This is the bottom of a router's control case, and everything in the case stands on it; we need 60 a year. The case's wrapped sheet wall is 560 mm wide and 120 mm deep, with its front corners cut off by 30 mm. Two 35 mm tubes, mitred at 30 degrees, carry the case from below, 80 mm to each side of the middle and 92 mm behind the front; a 12 mm and a 5 mm cable come up between them, an 8 mm cord enters 230 mm to the left, and the tubes must take about 43 N·m from the case's weight and a push on its handles.

The whole case hangs on two tube ends, so its floor has to spread their load into thin walls. It is 5 mm S235, where a sheet case would be happy with 2 mm. Against a bending load that is about six times as strong.

The outline follows the case exactly, including the cut corners, so the sheet wall stands on its edge and is welded there. The mitred tubes are oval where they meet the floor, about 40 mm front to back, and end 7 mm inside the rear edge.

Two round holes pass the cables. The middle one is 32 mm, midway between the tubes, and the cord's is 15 mm. Both take rubber grommets, which guard the cables from the cut edges. They don't keep dust out: the middle one's 26 mm bore stays partly open round its two cables, and the case's back has vents anyway.

It is a flat laser-cut piece with no folds or threads, powder-coated with the case.

The model, in FreeCAD:

```python
"""Console floor."""

import FreeCAD as App
import Part
from FreeCAD import Vector
from math import cos, radians

UP = Vector(0, 0, 1)
SHEET = 2
NECK_Y = -2520
NECK_PLATE = 5
CASE_AT = Vector(0, -2600, 922)
CASE_TILT = 30
CASE_W = 560
CASE_D = 120
CASE_CHAMFER = 30
CONSOLE_HOLE, PENDANT_HOLE, PENDANT_HOLE_X = 32, 15, -230
CASE_INLET = (NECK_Y - CASE_AT.y) / cos(radians(CASE_TILT))

CASE_LINE = [(-CASE_W / 2, CASE_D), (-CASE_W / 2, CASE_CHAMFER), (CASE_CHAMFER - CASE_W / 2, 0),
             (CASE_W / 2 - CASE_CHAMFER, 0), (CASE_W / 2, CASE_CHAMFER), (CASE_W / 2, CASE_D)]
t = NECK_PLATE
cable_holes = [(0, CONSOLE_HOLE), (PENDANT_HOLE_X, PENDANT_HOLE)]

points = [Vector(x, y, 0) for x, y in CASE_LINE]
end = Part.Face(Part.makePolygon(points + points[:1])).extrude(UP * t)
corners = [e for e in end.Edges if e.BoundBox.ZLength > t / 2]
end = end.makeFillet(2 * SHEET, corners)
for x, d in cable_holes:
    end = end.cut(Part.makeCylinder(d / 2, t, Vector(x, CASE_INLET, 0), UP))

result = end
Part.show(result)
```
